- Holds two rollers on which an implant rod is bent by a tongue from above.
- Datum: top of the base plate, midway between the rollers; y front to back.
- Two M8 screws from below at y = ±12, reaching 9.5 mm up.
- Rollers Ø19, 13.5 mm long, with axes 26 mm up at y = ±21.5, running left to right.
- Each axle is Ø5.96, with a knurled head Ø7.06, 4.5 mm long, to be pressed in from the right. It measures 24.5 mm in all and may not stick out.
- The rod lies front to back across both rollers. The tongue, 9 mm wide, comes down to 32 mm and moves sideways by about 1.6 mm as it enters.
- Load 3.6 kN down, shared by the rollers.
- The arm above comes down to 42.5 mm.
- Steam at 134 °C. Quantity 300 yearly.

A plain channel does the whole job: two cheeks for the axles, with both ends open for the rod. It is milled from 420 bar bought tempered, with no hardening afterwards, as nothing slides on it under load.

The channel is 14 mm wide. That gives the rollers 0.5 mm of side play and the tongue 2.5 mm each side, more than it moves while entering. Cheeks of 5.5 mm make the body 25 mm wide, just over the axle's length. The axle holes are reamed through both cheeks at once, with a Ø7 counterbore 4.5 mm deep on the right for the knurled head.

The floor is 15 mm thick, which holds the screws' full reach and clears the rollers by 1.5 mm. The cheeks end at 35.5 mm, level with the rollers' tops. At 63 mm long, the body just covers them.

CAD program (CadQuery, mm):

```python
"""Pedestal."""

import cadquery as cq

SCREW_D = 8
PEDESTAL_W, PEDESTAL_L, PEDESTAL_H, CHANNEL_W, CHANNEL_FLOOR = 25, 63, 35.5, 14, 15
ROLLER_H = 26
AXLE_D = 6
KNURL_HOLE = 7
KNURL_L = 4.5
ROLLERS, PEDESTAL_SCREWS = (-21.5, 21.5), (-12, 12)

pedestal = (
    cq.Workplane("XY")
    .box(PEDESTAL_W, PEDESTAL_L, PEDESTAL_H, centered=(True, True, False))
    .faces(">Z")
    .workplane(origin=(0, 0, 0))
    .rect(CHANNEL_W, PEDESTAL_L)
    .cutBlind(CHANNEL_FLOOR - PEDESTAL_H)
    .faces(">X")
    .workplane(origin=(0, 0, 0))
    .pushPoints([(y, ROLLER_H) for y in ROLLERS])
    .cboreHole(AXLE_D, KNURL_HOLE, KNURL_L)
    .faces("<Z")
    .workplane(origin=(0, 0, 0))
    .pushPoints([(0, y) for y in PEDESTAL_SCREWS])
    .hole(SCREW_D)
)

result = pedestal
```
